Operators wearing wet gloves open and shut this cap many times a day to fill a spray drone's 15 L tank. It screws onto a polyethylene neck whose rim is the datum: the first 5.5 mm are a plain pilot of 103 mm diameter, and below that runs a 108 mm thread of 4 mm pitch. A loose ring round the neck begins 18.3 mm below the rim; a 4 mm rubber strap ties the cap to it, so that the open cap isn't lost. A foam gasket, 106 mm outside, 93 mm inside and 5.5 mm thick, seals on the rim when squeezed to 4 mm, which takes 90 N; it must stay in the cap when that is off. The liquid presses with up to 0.03 bar, and pesticide, sun and vibration act on the cap. The yearly need is 1,000.

Polypropylene stands up to the pesticides and moulds well. Sun makes the plain grade brittle, so I take a black, UV-stabilised one. For 1,000 a year I mould the cap on a plain core and cut the thread on a lathe, which saves an unscrewing mould.

The skirt ends 18 mm below the rim, just above the loose ring. The thread is 15.5 mm long and overlaps the neck's by about 12.5 mm, so the cap shuts in some three turns. The neck's pilot squares it before the thread bites.

When shut, the underside of the 3 mm top stands 4 mm above the rim, which is the gasket's working height. Beside it, a groove of 106 mm diameter is cut into the 103.7 mm bore. The foam springs into the groove and stays there when the cap comes off.

Twelve ribs round the 112.6 mm skirt stand about 1 mm proud and give gloves a grip. They end 3 mm below the top.

A smooth top would have nothing to hold the strap, so a post 12 mm across and 7 mm high stands on the middle of the raised centre. A groove 4.5 mm wide, turned into the post's foot down to 8 mm diameter in a second clamping, holds an eye in the strap and lets the cap turn in it. The post is cored from below with a blind hole, 4 mm across and 7 mm deep: solid, it would be four times as thick as the top and shrink into voids. That leaves 2 mm of wall inside the groove and 3 mm above the hole.

CAD program (FreeCAD, mm):

```python
"""Filler cap. Z points up along its axis from the flat outer face of the top; when shut, the neck's rim is at z = -7."""

import math

import FreeCAD as App
import Part
from FreeCAD import Vector

FILLER_D = 108
FILLER_PITCH = 4
CAP_THREAD = 15.5
CAP_SEAL, CAP_GROOVE = (93, 106, 5.5), (4, 8.5)   # foam ring, squeezed to 4 by 90 N, and the groove that keeps it in the cap, from the top
CAP_D, CAP_H, CAP_WALL, CAP_RIBS = 112.6, 25, 3, 12
CAP_POST, POST_GROOVE, POST_CORE = (12, 7), (8, 4.5), (4, 7)   # the strap's post, diameter and height; the groove at its foot for the strap's eye; the hole that cores it from below


def half_section(points):
    """A face through (radius, z), to revolve about Z."""
    points = [Vector(r, 0, z) for r, z in points]
    return Part.Face(Part.makePolygon(points + points[:1]))


def minor(d, pitch):
    return d - 1.08 * pitch


def rib_section(inset, z):
    """The outline of a grip rib at height z, with its sides moved in by inset."""
    r = CAP_D / 2
    slope = 1 / 2.6
    a, b = r - 1.5 + inset, r + 1.1 - inset
    side = inset * math.hypot(1, slope)
    wide = 7 - inset * slope - side
    narrow = 6 + inset * slope - side
    points = [Vector(a, -wide, z), Vector(b, -narrow, z), Vector(b, narrow, z), Vector(a, wide, z)]
    return Part.makePolygon(points + points[:1])


def filler_cap_blank():
    """As moulded, before its thread and the grooves for gasket and strap are cut."""
    r, bore = CAP_D / 2, minor(FILLER_D, FILLER_PITCH) / 2
    (post, high), (core, deep) = CAP_POST, POST_CORE
    body = half_section([(0, 6 + high), (post / 2 - 0.1, 6 + high), (post / 2, 6), (16, 6), (18, 0), (r - 2, 0), (r - 0.3, -1.5), (r + 0.1, -CAP_H), (bore + 0.1, -CAP_H), (bore - 0.1, -CAP_WALL), (15.8, -CAP_WALL), (13.8, 3),
                         (core / 2, 3), (core / 2 - 0.1, 3 + deep), (0, 3 + deep)]).revolve(Vector(0, 0, 0), Vector(0, 0, 1), 360)
    length = CAP_H - 3
    rib = Part.makeLoft([rib_section(0, -CAP_H), rib_section(length * math.tan(math.radians(1)), length - CAP_H)], True, True)
    ribs = [rib.rotated(Vector(0, 0, 0), Vector(0, 0, 1), 360 * k / CAP_RIBS) for k in range(CAP_RIBS)]
    return body.multiFuse(ribs).removeSplitter()


part = filler_cap_blank()
part = part.cut(Part.makeCylinder(FILLER_D / 2, CAP_THREAD, Vector(0, 0, -CAP_H)))
part = part.cut(Part.makeCylinder(CAP_SEAL[1] / 2, CAP_GROOVE[1] - CAP_GROOVE[0], Vector(0, 0, -CAP_GROOVE[1])))
strap_groove = half_section([(POST_GROOVE[0] / 2, 6), (CAP_POST[0], 6), (CAP_POST[0], 6 + POST_GROOVE[1]), (POST_GROOVE[0] / 2, 6 + POST_GROOVE[1])])
part = part.cut(strap_groove.revolve(Vector(0, 0, 0), Vector(0, 0, 1), 360))

result = part.removeSplitter()
Part.show(result)
```
